- Drives one of two uprights of a sonar lift up and down by 400 mm.
- Datum: lower end of the upright, and the floor of its groove.
- The groove is 12.2 mm wide and 5 mm deep.
- M5 screws come through the upright at 160, 270, 370 and 494.25 mm, and reach 5 mm past the groove's floor.
- The pinion has 22 teeth of module 1.5 and 20°. Its axis is 30 mm from the groove's floor. It meshes at 143 mm with the lift up and at 543 mm with it down.
- The upright's guides leave a way 19 mm wide and 17 mm deep from the groove's floor.
- 650 N at most, which may all fall on one rack.
- Open to salt spray, rinsed but not greased; 100 a year.

The pinion's place sets the height: 30 mm less its 16.5 mm pitch radius, plus 1.5 mm of tooth tip, is 15 mm. The face is 12 mm wide to drop into the groove, whose walls keep it straight.

The rack runs from 115 to 605 mm, so the mesh never comes nearer than 28 mm to an end.

At the worst, 650 N acts at the tip of one tooth, 3.4 mm above a root 3.6 mm thick. That gives about 82 MPa, which 316 stainless steel bears, and it needs no coating that the teeth would wear off.

The screws come from behind. Their holes stop 8.5 mm deep, 3 mm short of the tooth roots, so the tooth side stays unbroken.

It is sawn from flat bar, its teeth are milled with a rack cutter, and it is then drilled and tapped in a jig.

The model, in CadQuery:

```python
"""Gear rack. Its back, on the groove's floor, is at x = 0, and its teeth point to -x. The upright's lower end is at z = 490, so heights here are 490 more than in the brief."""

import math
import cadquery as cq

STROKE = 400
MODULE = 1.5
BACKLASH = 0.15
FACE_W = 12
LIFT_Z = 633
RACK_H = 15
RACK_Z = (605, 1095)
RACK_SCREW_Z = (650, 760, 860)
RACK_THREAD = (6.5, 8.5)
STOP_SCREW_Z = 21
LUG_D = 8.5
GUIDE_Z = (555, 691)
TOOTH_PITCH = MODULE * math.pi
LUG_Z = GUIDE_Z[0] + STOP_SCREW_Z + (8 + LUG_D) / 2 + STROKE

RACK_GAPS = [LIFT_Z + k * TOOTH_PITCH for k in range(-5, 98)]

lean = math.tan(math.radians(20))
line, half = MODULE - RACK_H, (TOOTH_PITCH + BACKLASH) / 4
gap = [
    (-RACK_H, -half - MODULE * lean),
    (line + 1.25 * MODULE, 1.25 * MODULE * lean - half),
    (line + 1.25 * MODULE, half - 1.25 * MODULE * lean),
    (-RACK_H, half + MODULE * lean),
]
outline = [
    (0, RACK_Z[1]),
    (0, RACK_Z[0]),
    (-RACK_H, RACK_Z[0]),
    *((x, z + dz) for z in RACK_GAPS for x, dz in gap),
    (-RACK_H, RACK_Z[1]),
]

rack = (
    cq.Workplane("XZ")
    .polyline(outline)
    .close()
    .extrude(FACE_W / 2, both=True)
    .copyWorkplane(cq.Workplane("YZ"))
    .pushPoints([(0, z) for z in (*RACK_SCREW_Z, LUG_Z)])
    .cboreHole(4.2, 5, RACK_THREAD[0], RACK_THREAD[1])
)

result = rack
```
